The drive on the inner side of each hip of a humanoid robot is in plain view. Its rear needs a smooth, glossy cover that also hides the cables. 2,000 a year, the same on both legs.

Datum: the drive's axis and output face; depths count backward from that face, and y is up.

The drive is 130 across and its flat rear is at 69. There are four M3 threads at radius 61.5, at 45° to the vertical; they begin 9.5 mm below the rear, under clearance holes. Plugs stand up to 6.1 mm out of the rear, within radius 38. A 6 mm cable comes back over the drive, close to the vertical middle plane, its centre 70 to 72 above the axis. From depth 58 on it bends down behind the rear, its centre no deeper than 78, and ends at a plug.

A bracket's ring surrounds the drive down to depth 10. Above the drive, from depth 10 to 35.5, that bracket arches over it at radius 69.5. Two M5 screw heads in the arch, at depth 27 and 11.4 to either side of the vertical middle plane, hang down to 67.5 above the axis. The robot's middle plane is at depth 108.5. Visitors may touch or knock the cover; it carries nothing else.

I make a cup in PC-ABS, which is tough and takes gloss paint well. At 2,000 a year it is worth an injection mould.

The wall is 2 mm, and 2.3 on the dome's flank. The cup slips over the drive with 0.3 mm round it at the rear, and widens by 1.1 toward the rim as draft. Its largest radius, 68.4, passes under the bracket's arch with 1.1 to spare. The rim starts at depth 13, clear of the bracket's ring.

A flat brim bears on the drive's rear and takes the four M3 screws. Inside it a shallow dome rises 13 mm for plugs and cable, and the outside ends at depth 84.

The cable needs a way in from above. I cut a slot 32 wide at the rim, down to depth 37, just behind the arch. It clears the cable over the drive and, by its width, the two screw heads. Running along the mould's opening direction, with 3° of draft, it needs no slide. The cup is symmetric about the slot, so one mould serves both legs.

A slot along the whole depth would also cut through the brim and the dome, down to 38 above the axis. That would leave an opening about 25 wide and 29 high in the rear, where the cable shows. A roof over that opening would hide the cable only behind the rear: between the arch and the roof it would still show, as it reaches 75 above the axis and the cup only 68.

So a hood covers the cable from the slot's end on. It is 28 wide, with a 2 mm wall, and its roof lies at depth 82 inside and 84 outside, where it runs into the dome. It clears the cable by at least 1 mm. It opens toward the rim, has 1.5° of draft and is narrower than the slot before it, so it needs no slide either.

The hood stands 79 above the axis. The brief doesn't give the room there, but the nearest part is the hip's upper bracket, whose flat underside turns 83 above the axis, so 4 is left. If the leg were rolled in and yawed by more than 10° each at once, the hood could touch the chest's lower edge. I ask the designer of the robot's control to bar that corner.

The model, in build123d:

```python
"""Hip cover. The drive's output face is z = 0, depths are negative z, and y is up."""

import math
from dataclasses import dataclass
from build123d import *

CLEAR = {2: 2.4, 3: 3.4, 4: 4.5, 5: 5.5, 6: 6.6, 8: 9.0}
GAP = 1  # between links that turn on each other
BEARINGS = {"6802": (15, 24, 5), "6001": (12, 28, 8)}
Z = Vector(0, 0, 1)
CUT = Mode.SUBTRACT


def sin(degrees):
    return math.sin(math.radians(degrees))


def cos(degrees):
    return math.cos(math.radians(degrees))


def polar(radius, angles):
    return [(radius * cos(a), radius * sin(a)) for a in angles]


def figure(*corners):
    """A flat outline through corners (u, v) or (u, v, radius)."""
    if sum(a[0] * b[1] - a[1] * b[0] for a, b in zip(corners, corners[1:] + corners[:1])) < 0:
        corners = corners[::-1]
    points, turns = [Vector(*c[:2]) for c in corners], []
    for k, (corner, p) in enumerate(zip(corners, points)):
        a, b = (points[k - 1] - p).normalized(), (points[(k + 1) % len(points)] - p).normalized()
        radius, half = sum(corner[2:]), math.acos(a.dot(b)) / 2
        reach = radius / math.tan(half)
        turns.append((p + a * reach, p + (a + b).normalized() * radius * (1 / math.sin(half) - 1), p + b * reach))
    edges = []
    for (start, middle, end), following in zip(turns, turns[1:] + turns[:1]):
        if (end - start).length > 1e-6:
            edges.append(Edge.make_three_point_arc(start, middle, end))
        if (following[0] - end).length > 1e-6:
            edges.append(Edge.make_line(end, following[0]))
    return Face(Wire(edges))


def oblong(u0, u1, v0, v1, radius=0):
    return figure((u0, v0, radius), (u1, v0, radius), (u1, v1, radius), (u0, v1, radius))


def spin(*corners, mode=Mode.ADD):
    """Revolves an outline (radius, z) about Z."""
    revolve(Plane.XZ * figure(*corners), Axis.Z, mode=mode)


JOURNAL, ROTOR_BEARING_D, ROTOR_BEARING_WIDTH = BEARINGS["6802"]
INPUT_WIDTH = 5
ENCODER_ROOM = 5
CAP_DEPTH = 8
CAP_SPIGOT = 1.5
TIE, TIE_ANGLES, REAR_ANGLES = 3, (0, 90, 180, 270), (45, 135, 225, 315)
PIN_ANGLES = (90, 270)
LEAD_ANGLE = 135
PHASE_ANGLES = (125, 90, 55)


@dataclass(frozen=True)
class Drive:
    name: str
    d: float
    case: float  # the reducer's diameter
    neck: float  # how far the reducer reaches into the motor
    nose: float  # pilot that the carrying link takes
    seat: float  # thickness of that link's ring
    flange: float
    mount: tuple  # thread, bolt circle, angles
    output: float
    hub: tuple  # thread, bolt circle, angles
    pilot: float
    pin: float
    stator: tuple  # diameter, stack, end winding, inner diameter, bare rim
    rotor_bore: float
    brake: float
    board: float
    race: tuple = (-5.5, 2)  # height and depth of the vee that the output bearing's rollers run in

    large = property(lambda s: s.name == "Large")
    ring_d = property(lambda s: s.case + 4)
    seat_z = property(lambda s: -GAP - s.seat)
    front_z = property(lambda s: s.seat_z - s.flange)  # reducer meets housing
    neck_z = property(lambda s: s.front_z - s.neck)
    gear_z = property(lambda s: s.neck_z + ROTOR_BEARING_WIDTH)  # floor of the gears' room
    stack_top = property(lambda s: s.front_z - 1 - s.stator[2])
    stack_foot = property(lambda s: s.stack_top - s.stator[1])
    wall_z = property(lambda s: s.stack_foot - s.stator[2] - 1 - s.brake)
    room_z = property(lambda s: s.wall_z - ROTOR_BEARING_WIDTH - 1)
    board_z = property(lambda s: s.room_z - ENCODER_ROOM)
    rim_z = property(lambda s: s.board_z + CAP_SPIGOT)
    back_z = property(lambda s: s.board_z - CAP_DEPTH)
    spigot = property(lambda s: s.d - 14)
    mount_spots = property(lambda s: polar(s.mount[1] / 2, s.mount[2]))
    hub_spots = property(lambda s: polar(s.hub[1] / 2, s.hub[2]))
    pin_spots = property(lambda s: polar(s.hub[1] / 2, PIN_ANGLES))
    tie_spots = property(lambda s: polar(s.d / 2 - 3.5, TIE_ANGLES))
    rear_spots = property(lambda s: polar(s.d / 2 - 3.5, REAR_ANGLES))
    board_spots = property(lambda s: polar(s.board / 2 - 2.8, (90, 270)))
    plug_x = property(lambda s: s.board / 2 - 8 if s.board < 60 else 30)
    lead_r = property(lambda s: s.board / 2 - 8 if s.board < 60 else 41)
    lead_angles = property(lambda s: (LEAD_ANGLE,) if s.board < 60 else PHASE_ANGLES)
    shaft_top = property(lambda s: s.gear_z + INPUT_WIDTH)


EIGHT = tuple(22.5 + 45 * k for k in range(8))
LARGE = Drive("Large", d=130, case=130, neck=16, nose=106, seat=9, flange=13, mount=(5, 120, EIGHT), output=84, hub=(6, 68, EIGHT), pilot=30, pin=6,
              stator=(115, 14, 5.5, 87, 2.8), rotor_bore=72, brake=0, board=104)
DRAFT = 1.5  # of a prism, where no other is given
SHUT_OFF = 3  # draft of the slot, where cavity and core shut on each other


def tapered(outline, start, end, draft=DRAFT):
    """A prism along Z that narrows from start to end."""
    base = outline.translate((0, 0, start))
    return Solid.extrude_taper(base if end > start else -base, Vector(0, 0, end - start), draft)


def peg(spot, d, start, end, draft=0.7):
    """A round post along Z, d across at start, that widens (or with a negative draft narrows) toward end."""
    length, base = abs(end - start), Plane((*spot, start), z_dir=Z if end > start else -Z)
    return Solid.make_cone(d / 2, d / 2 + length * math.tan(math.radians(draft)), length, base) if draft else Solid.make_cylinder(d / 2, length, base)


HIP_COVER_WALL, HIP_DOME = 2, 13
HIP_COVER_RIM = LARGE.seat_z - 3
HIP_HOOD = -37  # the hood begins here, 1.5 behind the bracket's arch


def hip_dome(inside):
    """The glossy cup over the hip's pitch drive, or the room in it. Its brim lies on the drive's rear; the cables run under the dome."""
    wall, brim = HIP_COVER_WALL * (not inside), LARGE.back_z - HIP_COVER_WALL * (not inside)
    r, dome = LARGE.d / 2 + 0.3 + wall, LARGE.d / 2 - 8 + wall * 0.6
    with BuildPart() as cup:
        spin((0, HIP_COVER_RIM + inside), (r + 1.1, HIP_COVER_RIM + inside), (r, brim, 0.5 + wall), (dome, brim, 3 - wall), (dome - 14, brim - HIP_DOME + 2, 20 + wall), (0, brim - HIP_DOME))
    return cup.part


def hip_hood(inside):
    """The hood over the cable, with its roof behind the drive, or the room in it."""
    wall = HIP_COVER_WALL * (not inside)
    with BuildPart() as hood:
        add(tapered(oblong(-12 - wall, 12 + wall, 35 - wall, 77 + wall, 10 + wall), HIP_HOOD + 1, LARGE.back_z - HIP_DOME - wall))
        fillet(hood.faces().sort_by(Axis.Z)[0].edges(), 3 + wall)
    return hood.part


def hip_cover_notch():
    """The cables' way in. It is wider than the hood, whose front edge it trims, so that the core can reach that edge."""
    return tapered(oblong(-16, 16, 34.5, 90, 9), HIP_COVER_RIM + 1, HIP_HOOD, SHUT_OFF)


def hip_cover_holes():
    return [peg(spot, CLEAR[TIE], LARGE.back_z, LARGE.back_z - 8, 0) for spot in LARGE.rear_spots]


with BuildPart() as cover:
    add(hip_dome(False))
    add(hip_hood(False))
    add([hip_dome(True), hip_hood(True), hip_cover_notch(), *hip_cover_holes()], mode=CUT)

result = cover.part
```
